Turning a nut on a threaded rod tensions a rubber track: the rod pushes the track's side frame forward. Design the part that passes this push into the frame and stops the rod from turning.

The datum is the rod's axis.
- Frame plate: upright, 40 mm to one side, with its top edge 43 mm up. The part is welded to it.
- Two 8 mm gussets are welded behind, reaching 80 mm from the plate, at 35 to 43 mm up and 57 to 65 mm down.
- Rod: M24, with a shoulder that pushes from behind. Ahead of it come 14 mm of 22 mm diameter with two flats 17 mm apart, then an M16 end with washer and nut.
- Push: up to 15 kN. The nut is turned with about 30 N m.

The place is wet and muddy. 40 pieces a year.

A flat plate across the rod, held on three sides by frame and gussets, takes the push with the least work. I laser-cut it from 15 mm S355, so that it welds to both.

It is 80 mm wide, to match the gussets' reach, and 134 mm high, from level with the frame's top to 26 mm below the lower gusset. Between the gussets it spans 92 mm. There 15 kN bends it with about 325 N m, or 139 MPa across the hole.

The hole copies the rod's key with 0.5 mm of play: 22.5 mm round, with flats 17.5 mm apart. The flats hold the rod against the spanner without any extra piece, and the 24 mm shoulder still bears on about 100 mm². The plate is 1 mm thicker than the key is long, so the front nut clamps the plate. The free lower corner is rounded to 8 mm, and the clamped faces stay unpainted.

The model, in CadQuery:

```python
"""Tension bracket, drawn lying flat: Z runs along the rod's axis, Y points up, and the frame plate is at +X.
The _RISE sizes are measured from a level 46 mm below the rod's axis."""

import cadquery as cq

PLATE_TOP_RISE = 89
BEAM_W = 80
ROD_RISE = 46
ROD_D = 24
ROD_KEY_D = 22
ROD_KEY_AF = 17
ROD_KEY_PLAY = 0.5
BRACKET_T = 15
BRACKET_BOTTOM_RISE = -45
BRACKET_R = 8


def rod_key(length, play=0):
    flats = cq.Workplane("XY").rect(ROD_KEY_AF + play, ROD_D).extrude(length)
    return cq.Workplane("XY").circle((ROD_KEY_D + play) / 2).extrude(length).intersect(flats)


bracket = (
    cq.Workplane("XY", origin=(0, BRACKET_BOTTOM_RISE - ROD_RISE, 0))
    .box(BEAM_W, PLATE_TOP_RISE - BRACKET_BOTTOM_RISE, BRACKET_T, centered=(True, False, False))
    .edges("<X and <Y")
    .fillet(BRACKET_R)
    .cut(rod_key(BRACKET_T, ROD_KEY_PLAY))
)

result = bracket
```
